This fitting sits at the top of a drop-out fuse holder for 33 kV and gives the line crew something to pull. Heights are from the upper end of the fuse tube, on its axis.
- Tube: 26 mm outside, bonded in with 0.2 mm all round. A 3 mm pin, 6 mm long, locks the joint at −16 mm and enters the tube by 2.5 mm.
- Fuse link: it drops through a 12.7 mm bore, and its 19 mm button rests at +21.3 mm.
- Cap: screws on with M24 × 1.5 and clamps the button. Its rim comes down to +8.3 mm. Cap and button carry the current.
- A fixed steel foot, 17.5 mm from the axis on the pole side, stops a slammed holder between −26 and −31 mm.
- Hook stick: its head needs a 23 mm opening on the side away from the pole. It pulls 200 N outward or down.
- The lower live end starts at −406 mm; keep 320 mm of air.
- Outdoors, salt air. 6,000 a year.

Socket, threaded neck and pull ring belong in one piece, since a joint between them would carry every pull of the hook stick. Milled from solid, the ring would turn most of the block into chips, so I cast it in brass by the lost-wax process. Only the neck, its bore and the pin hole are machined. Brass resists salt and cuts a clean thread.

The body is 33 mm across, which leaves 1 mm to the steel foot. Its socket, 26.4 mm wide and 32 mm deep, reaches down past the foot's height. The 3 mm pin hole passes the 3.3 mm wall into the tube. The neck ends at the button's height, with a 3 mm relief below the thread so that the cap runs home.

The ring is 36 mm inside, easy to find from the ground with a 23 mm head. A 4 mm web, 31 mm deep at the body, braces it against the downward pull, which bends its root with 200 N × 33.5 mm = 6.7 Nm. The ring hangs to −56.5 mm, so about 350 mm of air remains. The web also has a 3.5 mm hole.

CAD program (CadQuery, mm):

```python
"""Upper ferrule.

Y runs up the axis from the ferrule's lower mouth, 32 mm below the tube's upper end; X points away from the pole.
"""

import cadquery as cq

DOWEL_D = 3
DOWEL_L = 6
EDGE = 1
COPPER_T = 1.5
SOCKET_D, SOCKET_H = 11, 5
TUBE_D = 26
LATCH_Y = 494
BORE = 12.7
BOND = 0.2
FERRULE_D = 33
UPPER_Y = 426
UPPER_L = 39
UPPER_SOCKET = 32
DOWEL_AT = 16
RING, RING_D, RING_BORE, RING_W = (50, -3), 43, 36, 10
RING_WEB, RING_WEB_T, RING_STEM, WEB_HOLE, TIE_HOLE = [(15, 2), (31, 2), (35, 10), (15, 35)], 4, (2, 5), (20, 19), 3.5
CAP_L = 28
CAP_NOSE = 22
CAP_FLAT, CAP_CONE = 12, 2  # the cap's 22 degree nose cone latches in the fixed contact above, whose socket is SOCKET_D, SOCKET_H: it holds 46 N and lets go
CAP_THREAD = 24
CAP_DEPTH = 15
RELIEF_W = 3
RELIEF_D = (21.6, 24.5)
BUTTON_T = 2
LATCH_DEPTH = CAP_CONE * (SOCKET_D + 2 * SOCKET_H - CAP_FLAT) / (CAP_NOSE - CAP_FLAT)
CAP_Y = LATCH_Y - COPPER_T + LATCH_DEPTH - CAP_L
NECK_TOP = CAP_Y + CAP_DEPTH - BUTTON_T - UPPER_Y

body = cq.Workplane("ZX").circle(FERRULE_D / 2).extrude(UPPER_L).edges("%CIRCLE").fillet(EDGE)
neck = cq.Workplane("ZX").circle(CAP_THREAD / 2).extrude(NECK_TOP).faces(">Y").edges().chamfer(EDGE)
web = cq.Workplane("XY").polyline(RING_WEB).close().extrude(RING_WEB_T / 2, both=True)
stem = (
    cq.Workplane("XY", origin=(0, RING_STEM[0], 0))
    .rect(RING[0], RING_STEM[1] - RING_STEM[0], centered=False)
    .extrude(RING_W / 2, both=True)
)
ring = (
    cq.Workplane("XY")
    .center(*RING)
    .circle(RING_D / 2)
    .extrude(RING_W / 2, both=True)
    .union(stem)
    .cut(cq.Workplane("XY").center(*RING).circle(RING_BORE / 2).extrude(RING_W, both=True))
    .edges("%CIRCLE")
    .filter(lambda e: abs(e.radius() - RING_BORE / 2) < 0.01)
    .fillet(EDGE)
)

tie_hole = cq.Workplane("XY").center(*WEB_HOLE).circle(TIE_HOLE / 2).extrude(RING_WEB_T, both=True)
socket = cq.Workplane("ZX").circle(TUBE_D / 2 + BOND).extrude(UPPER_SOCKET)
relief = (
    cq.Workplane("ZX", origin=(0, UPPER_L, 0))
    .circle(CAP_THREAD / 2)
    .circle(RELIEF_D[0] / 2)
    .extrude(RELIEF_W)
)
bore = cq.Workplane("ZX").circle(BORE / 2).extrude(NECK_TOP + 1)
dowel_hole = (
    cq.Workplane("XY", origin=(0, UPPER_SOCKET - DOWEL_AT, -FERRULE_D / 2))
    .circle(DOWEL_D / 2)
    .extrude(DOWEL_L)
)

result = (
    body.union(neck)
    .union(web)
    .union(ring)
    .cut(tie_hole)
    .cut(socket)
    .cut(relief)
    .cut(bore)
    .cut(dowel_hole)
)
```
